- Two of these hold the pivot pin of a sprung arm that presses a shuttle's drive wheel onto its rail.
- Datum: the flat top of the base's box tube, 80 wide. The pin's axis lies 50 above it, across the tube.
- The pin is 19.94 in diameter. The arm swings from −0.5 to 1 degree.
- The two stand 48 apart, face to like face. From the outer one's inner face it is 11 to the arm.
- Worst load on one: 4 kN along the tube, as the wheel drives off to one side, with 2 kN up or down.
- Damp air and lint. The base is powder-coated once the lugs are welded on.
- Yearly need: 240.

Most of the load pushes the lug over along the tube, in the plane of the plate, so a plain flat plate standing on edge is stiff the right way. It is 8 mm S235, laser-cut and welded to the tube. The outer lug then stays 3 mm clear of the arm.

With a foot 60 wide, 4 kN at 50 mm gives 4,000 × 50 / (8 × 60² / 6) = 42 MPa, well below the steel's 235. The top is a half round of 30 radius about the pin, which leaves 20 mm of metal round the hole.

The hole is 20.2, drilled in a jig after cutting. That is 0.26 over the pin, which is harmless for a swing of a degree and a half. It is too little for two lugs that are set separately, so both must be welded on with one 20 mm bar through their holes. The holes are plugged for the powder coat: 0.08 of it all round would take 0.16 of the play. That leaves them bare in damp air, so they are greased before the pin goes in.

The model, in FreeCAD:

```python
"""Arm lug. Its foot, on the tube's top, is y = 0; Y is up and Z runs through the plate.

BASE_TOP and ARM_PIVOT_Z are heights above the floor.
"""

import FreeCAD as App
import Part
from FreeCAD import Vector

BASE_TOP = 182
PIN_D = 20
ARM_PIVOT_Z = 232
LUG_T = 8

width = 60
height = ARM_PIVOT_Z - BASE_TOP
t = LUG_T
d = PIN_D + 0.2

plate = Part.makeBox(width, height, t, Vector(-width / 2, 0, 0))
eye = Part.makeCylinder(width / 2, t, Vector(0, height, 0))
pin_hole = Part.makeCylinder(d / 2, t + 2, Vector(0, height, -1))

result = plate.fuse(eye).removeSplitter().cut(pin_hole)
Part.show(result)
```
